- In a robot's wrist joint, this piece holds the gear's fixed toothed ring at its distance from the output bearing, and in line with it.
- Datum: the bearing's outer ring, end face z = 0. It has a spigot 37.99 mm across and 2 mm high.
- The toothed ring's face lies at z = 17.5. Its spigot, also 37.99 mm, points back 2 mm.
- Eight M3 screws on a 44 mm circle, the first at 0°, run through toothed ring and spacer into the bearing, with 2,650 N each.
- A thin steel cup, 35 mm across, turns and flexes inside.
- A screwdriver passes outside; keep within 59 mm diameter.
- The housing holds the toothed ring by a plate on its far side, which takes the gear's torque, 36 N m at peak. The bearing hangs on the spacer alone, with the arm beyond it: at worst about 40 N m of tilt, from the next joint's 36 N m peak and some 60 N of weight 60 mm out.
- The two spigots must share one axis within about 0.01 mm.
- Greased, closed in. 3,000 a year.

Alignment decides the shape. One 38 mm bore, turned right through in a single setting, takes both spigots with 0.01 mm of play, so no second seat can be off centre. The same bore clears the flexing cup by 1.5 mm all round.

The outside is 49.6 mm. That leaves 1.1 mm beyond the 3.4 mm screw holes and 1.3 mm inside them: thin, but the ring is only pressed. Eight screws at 2,650 N put 21 kN on about 640 mm² of end face, or 33 MPa, which 6061-T6 bears easily. The 40 N m of tilt, on a section modulus of about 6,400 mm³, adds or takes 6 MPa at the rim, so the faces stay shut. Steel would weigh nearly three times as much, out at the wrist.

The gear's torque goes into the plate, not through the spacer. Friction would hold even that: 8 × 2,650 × 0.15 × 0.022 = 70 N m against 36, so it needs no dowels. Both ends are alike, with 0.3 mm chamfers to lead the spigots in, and it can't be fitted the wrong way round.

The part in FreeCAD (millimetres):

```python
"""Small gear spacer."""

import math
import FreeCAD as App
import Part
from FreeCAD import Vector

LEAD_IN = 0.3
CLEARANCE = {2: 2.4, 2.5: 2.9, 3: 3.4, 4: 4.5, 5: 5.5, 6: 6.6}
SPLINE_M = 3

# The spacer itself is drawn from z = 0 on the bearing's end face.
cup_l = 17.5
spline_d = 50
spline_pilot = 38
spline_circle = 44
spline_screws = 8


def ring_of(d, count):
    """Places on a bolt circle."""
    angles = [2 * math.pi * k / count for k in range(count)]
    return [Vector(d / 2 * math.cos(a), d / 2 * math.sin(a), 0) for a in angles]


outside = spline_d - 0.4
part = Part.makeCylinder(outside / 2, cup_l).cut(Part.makeCylinder(spline_pilot / 2, cup_l))
part = part.makeChamfer(LEAD_IN, [e for e in part.Edges if isinstance(e.Curve, Part.Circle)])
holes = [Part.makeCylinder(CLEARANCE[SPLINE_M] / 2, cup_l, place)
         for place in ring_of(spline_circle, spline_screws)]
part = part.cut(holes)

result = part
Part.show(result)
```
